- Holds the stator, rear shaft bearing and brake of a robot joint. 400 a year.
- Datum: the front of a ledge in the joint's housing; distances run rearward.
- Housing: 140 mm bore ahead of the ledge, 118 mm through it. Twelve M5 screws on a 128 mm circle enter the ledge; they also clamp a front plate whose rear face is at −5.
- Stator: 110 mm across, core from 10 to 37, windings 105 mm across and reaching to 44. It is bonded in.
- Bearing: 25 × 47 × 12 mm, from 44 to 56, with a 1 mm shim behind it.
- Brake: 100 mm across, seated at 58.5, with three M4 screws on a 70 mm circle.
- Motor leads leave sideways at 41, through a grommet for a 7.5 mm hole, midway between two M5 screws. There a notch in the ledge's bore, 15 mm wide and 4.5 mm deep, lets them past as the motor goes in.
- Torque: about 5 Nm from motor or brake. The M5 screws also hold the joint's gear, whose reaction of up to 430 Nm passes to the ledge through all that they clamp. The rotor's air gap is 0.5 mm.

With a 0.5 mm air gap, stator and bearing must share one axis. The casing is therefore a single cup turned from 6061-T6, with its rim, stator seat and bearing seat cut in one chucking.

The 5 mm rim fits the housing's 140 mm bore and is clamped against the ledge. Behind it the body is 117 mm across and passes the 118 mm bore. That leaves 3.5 mm of wall round the stator, ample for 5 Nm, and aluminium leads the heat to the ledge. The gear's 430 Nm crosses only the rim, by friction: with 6 kN in each M5 screw and a friction of 0.12, it holds 12 × 6000 N × 0.12 × 0.064 m = 553 Nm.

The stator bore is 110.06 mm, for the bond, and ends at a shoulder that sets the core's place. The rear wall is 12.5 mm thick: it holds the bearing from the front and takes the brake's M4 threads from behind. A 2 mm rim round the brake centres it.

The model, in CadQuery:

```python
"""Motor casing L. z runs rearward from the housing's mouth; the front of the ledge is at z = 67."""

import math
import cadquery as cq

CLEAR = {3: 3.4, 4: 4.5, 5: 5.5, 6: 6.6, 8: 9, 10: 11}  # ISO 273 medium
LEAD_IN = 0.5
SLIP = 0.04  # comes off a spigot that is pushed in by hand
SNUG = 0.01  # off the seat of a fixed bearing (K7), on that of a floating one (H7)
BOND = 0.06  # room for retaining compound
SHIM = 1
END_PLAY = 0.05
BRAKE_PILOT = 2
LEAD_GROMMET_HOLE = 7.5
LEAD_TURN = 20
BOARD_PCD = 70

gear, gear_z, gear_pcd, gear_screw = 140, 57, 128, (5, 70, 12)
plate_t, seal, bearing, land = 5, (40, 5), (25, 47, 12), 36
stator, core, winding, casing_wall = 110, 27, 7, 3.5
brake, brake_screw = (100, 17), (4, 25, 3)

casing_d = stator + 2 * casing_wall
casing_z = gear_z + plate_t
ledge_z = casing_z + plate_t
bearing_z = gear_z + seal[1] + 1.5
core_z = bearing_z + bearing[2] + 1.5
core_end = core_z + core
wall_z = core_end + winding + 2
rear_bearing_z = wall_z - 2
brake_z = rear_bearing_z + bearing[2] + SHIM + 1.5


def steps(z, *lands, inside=False, chamfer=LEAD_IN):
    """A turned contour from z through lands of (diameter, end), with a lead-in on every edge that stands out."""
    cut, points = (2 if inside else -2) * chamfer, []
    for k, (d, end) in enumerate(lands):
        proud = [not 0 <= n < len(lands) or (lands[n][0] - d) / cut > 0.99 for n in (k - 1, k + 1)]
        points += [(d + cut, z), (d, z + chamfer)] if proud[0] else [(d, z)]
        points += [(d, end - chamfer), (d + cut, end)] if proud[1] else [(d, end)]
        z = end
    return [p for k, p in enumerate(points) if k == 0 or math.dist(p, points[k - 1]) > 1e-6]


outside = steps(casing_z, (gear - SLIP, ledge_z), (casing_d, brake_z + BRAKE_PILOT))
inside = steps(
    casing_z,
    (stator + BOND, core_end),
    (stator - 2, wall_z),
    (bearing[1] + SNUG, rear_bearing_z + bearing[2] + SHIM + END_PLAY),
    (land, brake_z),
    (brake[0], brake_z + BRAKE_PILOT),
    inside=True,
)

# The notch for the motor's leads lies midway between two of them.
gear_holes = (
    cq.Workplane("XY", origin=(0, 0, casing_z))
    .polarArray(gear_pcd / 2, LEAD_TURN + 180 / gear_screw[2], 360, gear_screw[2])
    .circle(CLEAR[gear_screw[0]] / 2)
    .extrude(plate_t)
)

brake_holes = (
    cq.Workplane("XY", origin=(0, 0, wall_z))
    .polarArray(BOARD_PCD / 2, 0, 360, brake_screw[2])
    .circle(brake_screw[0] / 2)
    .extrude(brake_z - wall_z)
)

# Where the motor's leads leave the rear winding.
lead_hole = (
    cq.Workplane("YZ", origin=(casing_d / 2 - casing_wall - 2, 0, core_end + 4))
    .circle(LEAD_GROMMET_HOLE / 2)
    .extrude(casing_wall + 3)
    .rotate((0, 0, 0), (0, 0, 1), LEAD_TURN)
)

casing = (
    cq.Workplane("XZ")
    .polyline([(d / 2, z) for d, z in outside + inside[::-1]])
    .close()
    .revolve(360, (0, 0, 0), (0, 1, 0))
    .cut(gear_holes)
    .cut(brake_holes)
    .cut(lead_hole)
)

result = casing
```
